- Holds the screw that pushes a wheel's axle housing outward to tension its drive chain, and takes the chain's pull from that screw.
- Datum: the outer face of a 12 mm steel case wall. The housing's round flange lies on it, 20 mm thick and 340 mm across.
- The screw is an M16 x 40 set screw. It pushes squarely on the flange's rim, with its axis 12 mm above the wall.
- The flange slides 12 mm in all, straight away from the block.
- A cover begins 66 mm from the rim's nearest position. Block and screw must stay clear of it.
- Pull: 36 kN in steady driving, 50 kN at peak.
- Mud and water; set with a hex key in the field.
- 80 a year.

The pull reaches 50 kN, so I want a solid block with a long thread, welded straight to the wall. It is cut by laser from 25 mm S355 plate, 50 wide and 30 high, and tapped M16 through its thickness. No milling is needed.

The thread's axis lies 12 mm above the welded edge. The 16 mm screw then bears between 4 and 20 mm, wholly on the flange's 20 mm rim.

I set the block 6 mm from the rim's nearest position. At the far end of the travel the screw stands out 18 mm, and 22 mm of its 40 are still in the thread. The thread's lowest point is only 4 mm above the wall, so a weld along the whole of a long edge would run into the screw. Each long edge gets a 5 mm fillet that leaves out the middle 12 mm, so the 50 mm width gives 38 mm of weld there, and its toe stays 1 mm clear of the rim. The two 25 mm ends get 8 mm fillets. Together they carry 50 kN, 12 mm above the wall, at about 160 MPa; fillets on S355 may take about 240.

CAD program (CadQuery, mm):

```python
"""Jack block. Its screw pushes an axle housing away from the motor, and bears the chain's pull. The screw lies on z, and the wall at -y."""

import cadquery as cq

JACK_BLOCK, JACK_SCREW, JACK_HEIGHT = (50, 30, 25), (16, 40), 12  # wide, high and thick; size and length; its axis above the wall

wide, high, thick = JACK_BLOCK
result = (
    cq.Workplane("XY")
    .center(0, high / 2 - JACK_HEIGHT)
    .rect(wide, high)
    .center(0, JACK_HEIGHT - high / 2)
    .circle(JACK_SCREW[0] / 2)
    .extrude(thick)
)
```
